A controller is drawn against the front of a steel door by four clamps on its plastic back. Each pulls with 40 N to squeeze a gasket. Sizes run from the axis of the clamp's fixing screw, outward being towards the door's cut-out edge.

- The plastic shelf it sits on is 12 mm behind the door sheet's back.
- An ST3.5 x 13 screw holds it there.
- The cut-out's edge is 9.5 outward; the clamp must push on solid steel beyond it.
- A raised part of the plastic begins 9 inward.
- Two ribs, 13.3 apart and 3 high, run along its sides.
- The squeeze must come out right without measuring, and must not work loose.
- The plastic must never feel a hard-turned screw.
- 8,000 a year.

Eight thousand small flat pieces a year are stamping work: 4 mm DC01 strip, pierced, blanked, tapped and zinc plated.

The plate is 27 x 13. The fixing hole is 4.2 mm, and 13 mm outward from it is an M4 thread for a jack screw that pushes on the door. Its 4 mm tip then stands wholly on steel, 1.5 mm clear of the cut-out. The width fits between the ribs, so the clamp can't turn with the screw.

The thickness plus the 12 mm gap make 16 mm. A standard M4 x 16 jack screw therefore seats its head on the clamp just as its tip holds the right distance. That sets the squeeze and locks the screw, and any extra pull between its head and its thread stays in the steel. The torque doesn't: the plastic ribs hold the clamp against it at two points some 10 mm apart, so 1 N m presses each rib with 1 / 0.010 = 100 N. At the top of a rib 12 long and 1.5 thick, that bends its foot with 100 x 3 / (12 x 1.5 x 1.5 / 6) = 67 MPa, and PC-ABS yields at some 55. The plastic would therefore feel a hard-turned jack screw. The clamp's free end must be held in an adjustable spanner while the screw is tightened, and the driver set to 1 N m at most.

The heel reaches 7.5 mm inward and acts as the fulcrum, so the fixing screw pulls with 40 x 20.5 / 7.5 = 110 N. A longer heel would lower that, but the raised plastic is in the way.

CAD program (OpenSCAD, mm):

```openscad
// Controller clamp. The jack screw is tightened onto it, and so locked; the moulding then bears only the gasket's 40 N, or 110 N at the fixing screw (0.6 N m).

$fn = 96;

CLAMP = 4;
CLAMP_REACH = 13;
CLAMP_SIZE = [27, 13];
CLAMP_HEEL = 7.5;
CLAMP_HOLE = 4.2;
CLAMP_RADIUS = 3;
CLAMP_TAP = 4;  // tapped M4
eps = 0.01;

module rounded_rectangle(size, radius) {
    offset(r = radius)
        square([size[0] - 2 * radius, size[1] - 2 * radius], center = true);
}

module hole(diameter) {
    translate([0, 0, -eps])
        cylinder(d = diameter, h = CLAMP + 2 * eps);
}

difference() {
    translate([CLAMP_SIZE[0] / 2 - CLAMP_HEEL, 0, 0])
        linear_extrude(CLAMP)
            rounded_rectangle(CLAMP_SIZE, CLAMP_RADIUS);
    hole(CLAMP_HOLE);
    translate([CLAMP_REACH, 0, 0])
        hole(CLAMP_TAP);
}
```
